A lift-out cover closes the top of a sheet-steel hood, and its front edge needs a seat inside the hood's front wall. Take that wall's inner face and top edge as datum. The cover's turned-down edge is 1.2 mm thick, stands 0.5 mm off the wall and must come to rest 12 mm down. It brings half of a 3.7 kg cover, about 18 N. The hood is 805 mm wide inside. Lead clips start 33 mm down the wall, and there are 80 mm free behind it. The seat stays in the hood for life, in dry room air; 1,000 a year.

Eighteen newtons landing about 1 mm from the wall ask almost nothing of the section, so the simplest bent strip will do: an angle in 1.2 mm DC01, the same steel as the hood, so that it can be spot-welded in and powder-coated with it.

The ledge is 12 mm deep. The cover's edge occupies only the first 1.7 mm, so the rest is a margin for finding the seat when the cover is lowered. The bend's outer radius is 2.4 mm, so the edge lands on the round and not on the flat. That sets the cover less than 0.2 mm low, or less than 0.5 mm if it is pushed against the wall. Folded sheet varies about as much, and the wall keeps the edge from sliding off. The other leg hangs 17 mm down the wall and gives room for weld electrodes. It ends 29 mm below the hood's edge, clear of the lead clips.

At 560 mm long it supports the middle of the cover's front edge and leaves the hood's corners free. There are no holes.

The ledge's long cut edge lies where fingers curl over the hood's wall when the cover is out. Left square, it can cut them. So all the strip's cut edges are broken by 0.2 mm on both sides, with a brush before bending. The short ones at the strip's ends are brushed too, but drawn square.

CAD program (build123d, mm):

```python
"""Hood rail, drawn upside down.

y runs inward from the inner face of the hood's wall; z runs down from the seat, which lies 12 mm below the hood's top edge.
"""

from build123d import *

SHEET = 1.2
EDGE = 0.2  # all cut edges are broken with a brush before bending; the short ones at the ends are drawn square
RAIL_L = 560
RAIL = (12, 17)
UP = (0, 0, 1)
RIGHT = (1, 0, 0)
ledge = RAIL[0]
drop = RAIL[1]
points = [(SHEET / 2, drop), (SHEET / 2, SHEET / 2), (ledge, SHEET / 2)]
t = SHEET
start = -RAIL_L / 2
end = RAIL_L / 2

line = [Vector(point) for point in points]
legs = [(b - a).normalized() * t / 2 for a, b in zip(line, line[1:])]
sides = [way.cross(Vector(UP)) for way in (legs[0], *[a + b for a, b in zip(legs, legs[1:])], legs[-1])]
with BuildPart(mode=Mode.PRIVATE) as strip:
    with BuildSketch(Plane.YZ.offset(start)) as section:
        Polygon(*[p + side for p, side in zip(line, sides)], *[p - side for p, side in zip(line, sides)][::-1], align=None)
        for corner, before, after in zip(line[1:], legs, legs[1:]):
            fillet(section.vertices().sort_by_distance(corner + after - before)[0], t)
            fillet(section.vertices().sort_by_distance(corner + before - after)[0], 2 * t)
    extrude(amount=end - start, dir=RIGHT)
    runs = strip.edges().filter_by(Axis.X)
    chamfer([*runs.group_by(Axis.Y)[-1], *runs.group_by(Axis.Z)[-1]], EDGE)  # the long edges of the ledge and the drop

result = strip.part
```
